The tool flange of a welding robot turns in a crossed roller bearing in the wrist's nose. Something has to hold that bearing's outer ring in and keep dirt out.

All heights are from the nose's face, toward the tool:

- the bearing's outer ring, 90 mm across, stands 3 mm proud;
- six M3 threads lie evenly on a 98 mm circle in the nose, 7 mm deep;
- the flange has a 70 mm running land for a 70 × 82 × 5 lip seal, and its rim, 88 mm across, begins at +12;
- the tool may pull outward with 360 N, or push sideways with as much at +28;
- a 4 mm gauge pin must find the axis's zero here, 49 mm from the centre and midway between two threads.

Spatter and dust reach the part. Output is 300 a year.

Everything here is concentric, so I turn a ring from C45 tube, 106 mm outside, and blacken it.

The ring must press on the bearing and not on the nose. Its back therefore starts at +0.2, and a 90 mm counterbore takes the proud part of the bearing up to +3. That small gap puts the screws' whole clamping force on the bearing. Next comes an 82 mm seat for the seal, 6 mm deep, and then a 2 mm lip with a 74 mm bore, which covers the seal and stays 2 mm clear of the running land. The ring ends at +11, 1 mm short of the flange's rim.

Six M3 screws share the pull, 60 N each; the sideways load puts about 80 N on one. Their heads lie below the face, in counterbores 3.5 mm deep. The gauge hole is reamed 4 mm, between two screws on the same circle. The screws alone wouldn't hold the zero: their 3.4 mm holes let the ring turn 0.2 mm each way, which is 0.23°, and the ring would also go on in six positions. So the ring's back has a radial slot opposite the gauge hole, 3.02 mm wide, 4 mm long and 4 mm deep, which fits over a 3 mm dowel in the nose. With the 0.04 mm of play round the bearing, the gauge hole can then shift 0.05 mm each way, or 0.06°. The slot's floor stays 1.2 mm clear of the dowel, so the ring still presses on the bearing alone. I ask the nose's designer for the dowel: 3 mm by 10, on the 98 mm circle, pressed in 7 mm deep so that it stands 3 mm proud.

CAD program (OpenSCAD, mm):

```openscad
// Bearing retainer. z runs along the flange's axis toward the tool; the nose's face is at z = 72.

$fn = 192;
eps = 0.01;

LEAD_IN = 0.5;
GAUGE = 4;  // a reamed hole on each side of a joint: a two-pin gauge drops into the pair at the axis's zero
GAUGE_DEEP = 5;
PLAY = 0.04;
CLEAR = 3.4;  // M3
WRIST_X = [21, 72];
TWIST_BEARING = [60, 90, 13];
TWIST_BEARING_X = 62;
RETAINER = 106;
RETAINER_END = 83;
RETAINER_SCREWS = [0:60:300];
SCREW_CIRCLE = 98;
SEAL_LAND = 70;

REAM_RUN_OUT = 1;
DRILL_TIP = tan(20);

BEARING_FRONT = TWIST_BEARING_X + TWIST_BEARING[2];
RETAINER_START = WRIST_X[1] + 0.2;
FLANGE_SEAL = 82;
SLOT_WIDE = 3.02;  // radial, over the nose's 3 mm dowel, which fixes the ring's angle
SLOT_LONG = 4;
SLOT_DEEP = 4;
SLOT_CORNER = 1.25;

// A turned ring, with every outer corner chamfered.
module turned_ring() {
    c = LEAD_IN;
    outside = RETAINER / 2;
    bearing = (TWIST_BEARING[1] + PLAY) / 2;
    seal = FLANGE_SEAL / 2;
    lip = (SEAL_LAND + 4) / 2;
    lip_start = RETAINER_END - 2;

    rotate_extrude()
        polygon([
            [outside - c, RETAINER_START], [outside, RETAINER_START + c],
            [outside, RETAINER_END - c], [outside - c, RETAINER_END],
            [lip + c, RETAINER_END], [lip, RETAINER_END - c],
            [lip, lip_start + c], [lip + c, lip_start],
            [seal, lip_start],
            [seal, BEARING_FRONT + c], [seal + c, BEARING_FRONT],
            [bearing, BEARING_FRONT],
            [bearing, RETAINER_START + c], [bearing + c, RETAINER_START]
        ]);
}

module screw_hole() {
    translate([0, 0, WRIST_X[1] - 1])
        cylinder(d = CLEAR, h = RETAINER_END - WRIST_X[1] + 1 + eps);
    // counterbore
    translate([0, 0, RETAINER_END - 3.5])
        cylinder(d = 6, h = 3.5 + eps);
}

module dowel_slot() {
    translate([0, -SCREW_CIRCLE / 2, RETAINER_START - eps])
        linear_extrude(SLOT_DEEP + eps)
            offset(r = SLOT_CORNER)
                square([SLOT_WIDE - 2 * SLOT_CORNER, SLOT_LONG - 2 * SLOT_CORNER], center = true);
}

module gauge_hole() {
    r = GAUGE / 2;
    end = GAUGE_DEEP + REAM_RUN_OUT;
    translate([0, SCREW_CIRCLE / 2, RETAINER_END])
        rotate_extrude()
            polygon([[0, -end - r * DRILL_TIP], [r, -end], [r, eps], [0, eps]]);
}

difference() {
    turned_ring();
    for (a = RETAINER_SCREWS)
        rotate([0, 0, a])
            translate([SCREW_CIRCLE / 2, 0, 0])
                screw_hole();
    dowel_slot();  // opposite the gauge hole
    gauge_hole();  // its partner is the tool's pin hole
}
```
